The small half of a two-step gear in a miniature servo. It turns freely on a fixed pin and drives the next wheel at 3:1. Heights are from its own foot.

- Pin: hardened steel, 0.58.
- Wheel carried at the foot: brass, 0.3 thick, plain 1.82 bore. It must never slip or come off.
- Wheel driven: 36 teeth, module 0.15, 20°, profile shift -0.3, at 3.61 centres. Its face lies between 0.87 and 1.41.
- Another gear on the same pin can begin at 1.5.
- Worst case: 1.9 mN·m, 2 N at the teeth. Fastest: 11,100 rpm.
- Grease at assembly only.
- Hobs in house start at module 0.3; toothed sections can be drawn to order.
- Quantity: 300,000 a year.

Wire drawn with 12 teeth gives the 3:1 step without a hob. It is turned, drilled and parted. C260 is chosen over free-cutting brass because one end must be staked without cracking.

- The teeth are turned down to 1.85 at the foot. They bite into the wheel's 1.82 bore like a knurl, in any position.
- The wheel stops against the full teeth, 2.19 across. The tooth ends below it are staked out to 2.15, in a head 0.12 high.
- Full teeth run from 0.42 to 1.5 and cover the driven wheel's face.
- Profile shift +0.3 thickens the roots and matches the wheel's -0.3.
- The 0.6 bore gives 0.02 of play on the pin and leaves 0.46 of wall under the roots.

CAD program (FreeCAD, mm):

```python
"""Pinion."""

import FreeCAD as App
import Part
from FreeCAD import Vector
from math import acos, cos, pi, radians, sin, tan

PINION = (0.15, 12, 0.3)
PRESSURE_ANGLE = 20
PINION_THINNING = 0.01


def tip_d(gear):
    module, teeth, shift = gear
    return module * (teeth + 2 + 2 * shift)


def root_d(gear):
    module, teeth, shift = gear
    return module * (teeth - 2.5 + 2 * shift)


LEVEL = 0.75  # from one mesh to the next
WHEEL_T = 0.3
BREAK = 0.05
STAKE_H, STAKE_SPREAD = 0.8, 1.0  # the staked head, in modules
PINION_L = 2 * LEVEL
PINION_STUB = 1.85
GEAR_BORE = 0.6


def polar(r, angle):
    return Vector(r * cos(angle), r * sin(angle), 0)


def half_tooth(gear, r):
    """Half the angle that a tooth spans at radius r; below the base circle the flank is radial."""
    module, teeth, shift = gear
    pressure = radians(PRESSURE_ANGLE)
    here = acos(min(1, module * teeth / 2 * cos(pressure) / r))
    thickness = module * (pi / 2 + 2 * shift * tan(pressure)) - PINION_THINNING
    return thickness / (module * teeth) + tan(pressure) - pressure - tan(here) + here


def toothed(gear):
    """The face of an involute gear, with a tooth on +X."""
    module, teeth, _ = gear
    root, tip = root_d(gear) / 2, tip_d(gear) / 2
    foot = max(root, module * teeth / 2 * cos(radians(PRESSURE_ANGLE)))
    flank = (foot, (foot + tip) / 2, tip)
    land, wide = half_tooth(gear, tip), half_tooth(gear, foot)
    edges = []
    for k in range(teeth):
        at, step = 2 * pi * k / teeth, 2 * pi / teeth
        rising = [polar(r, at - half_tooth(gear, r)) for r in flank]
        falling = [polar(r, at + half_tooth(gear, r)) for r in reversed(flank)]
        if foot > root:
            edges.append(Part.LineSegment(polar(root, at - wide), rising[0]).toShape())
        edges.append(Part.Arc(*rising).toShape())
        edges.append(Part.Arc(polar(tip, at - land), polar(tip, at), polar(tip, at + land)).toShape())
        edges.append(Part.Arc(*falling).toShape())
        if foot > root:
            edges.append(Part.LineSegment(falling[-1], polar(root, at + wide)).toShape())
        edges.append(Part.Arc(polar(root, at + wide), polar(root, at + step / 2), polar(root, at + step - wide)).toShape())
    return Part.Face(Part.Wire(edges))


gear = PINION
length = PINION_L
stub_d = PINION_STUB
wheel_t = WHEEL_T

head_h = STAKE_H * gear[0]
bore, stub, tip = GEAR_BORE / 2, stub_d / 2, tip_d(gear) / 2
head = stub + STAKE_SPREAD * gear[0]
stub_l = head_h + wheel_t

# (r, z) around a pinion whose teeth are turned down at its foot
outline = [
    (bore, 0),
    (head, 0),
    (head, head_h),
    (stub, head_h),
    (stub, stub_l),
    (tip, stub_l),
    (tip, length - BREAK),
    (tip - BREAK, length),
    (bore, length),
    (bore, 0),
]
profile = Part.Face(Part.makePolygon([Vector(r, 0, z) for r, z in outline]))
# start the turn in a gap, so that the seam crosses no tooth
profile.rotate(Vector(0, 0, 0), Vector(0, 0, 1), 180 / gear[1])
blank = profile.revolve(Vector(0, 0, 0), Vector(0, 0, 1), 360)

result = blank.common(toothed(gear).extrude(Vector(0, 0, length)))
Part.show(result)
```
